- Covers a toy robot's body and carries two tilting solar panels. A family fits the panels at home, so their places must be plain to see.
- Datum: centre line, and y back from the front of the face.
- Face plate: two lugs, 9 × 3 mm, rise through at x = ±20.6, y = 0 to 3. Antennas stand on the roof just behind them and hold it down.
- Side walls, centred on x = ±34.5: top tabs, 10.05 mm long and 3 mm high, each slit into three fingers that can give, at y = 34.5.
- Body: ends at y = 53.
- Panel hinges: each on a foam pad, 12 × 16 mm, centred on x = ±15, y = 30.9.
- Wiring: four 0.9 mm leads, with a plug already fitted that is over 7 mm wide, pass down at x = 0, y = 29.
- Load: a panel pressed down bears on the rear edge with 6 N.
- 20,000 needed yearly.

The plug decides the unusual feature here. It can't pass a hole that suits four thin leads, so a 3 mm slot runs in from the rear edge to a round end centred on y = 29, and the leads slide in sideways with the plug on.

The rest is a flat plate, laser-cut from 3 mm plywood, 78 × 56 mm. It reaches the back of the body at y = 53 and stands 3 mm out over the face as an eave. The openings for the lugs are 9.2 × 3.2 mm, an easy fit, since the antennas do the holding. The wall slots are 10 mm long, so that the tabs grip them, and 3.2 mm wide for a thick sheet.

Two rectangles scored 0.3 mm deep frame the foam pads. They show a family where to stick the hinges, with no template and no extra operation.

The part in CadQuery (millimetres):

```python
"""Roof."""

import cadquery as cq

T = 3
TAB = 10
SLOT_PLAY = 0.2  # room for a thick sheet
SLOT_W = T + SLOT_PLAY
SMALL_CORNER = 2
SCORE_W = 0.3
SCORE_DEPTH = 0.3
BODY_W = 78
INSIDE_W = 66
REAR_Y = 50  # rear edge of the walls
WALL_X = (INSIDE_W + T) / 2  # middle of a wall
TOP_TAB_Y = 34.5
ROOF_EAVE = 3
LEAD_SLOT = 3  # in the roof, open to the back, so that the panels' leads slide in with their plug on
LEAD_SLOT_Y = 29  # its round end
LUG_X = 20.6
LUG_W = 9
TAPE = (12, 16, 1.5)
HINGE_X = 15
HINGE_Y = 24
KNUCKLE_R = 1.1
ROOF_TAPE_Y = HINGE_Y - KNUCKLE_R + TAPE[1] / 2


def roof_grooves():
    # They show where the hinges' pads are stuck
    pads = [(-HINGE_X, ROOF_TAPE_Y), (HINGE_X, ROOF_TAPE_Y)]
    return (
        cq.Workplane("XY", origin=(0, 0, T))
        .pushPoints(pads)
        .rect(TAPE[0] + 2 * SCORE_W, TAPE[1] + 2 * SCORE_W)
        .pushPoints(pads)
        .rect(TAPE[0], TAPE[1])
        .extrude(-SCORE_DEPTH)
    )


roof = (
    cq.Workplane("XY", origin=(0, -ROOF_EAVE, 0))
    .box(BODY_W, ROOF_EAVE + REAR_Y + T, T, centered=(True, False, False))
    .edges("|Z")
    .fillet(SMALL_CORNER)
)
openings = (
    cq.Workplane("XY")
    .pushPoints([(-LUG_X, T / 2), (LUG_X, T / 2)])
    .rect(LUG_W + SLOT_PLAY, SLOT_W)
    .pushPoints([(-WALL_X, TOP_TAB_Y), (WALL_X, TOP_TAB_Y)])
    .rect(SLOT_W, TAB)
    .pushPoints([(0, REAR_Y + T)])
    .slot2D(2 * (REAR_Y + T - LEAD_SLOT_Y) + LEAD_SLOT, LEAD_SLOT, 90)
    .extrude(T)
)

result = roof.cut(openings).cut(roof_grooves())
```
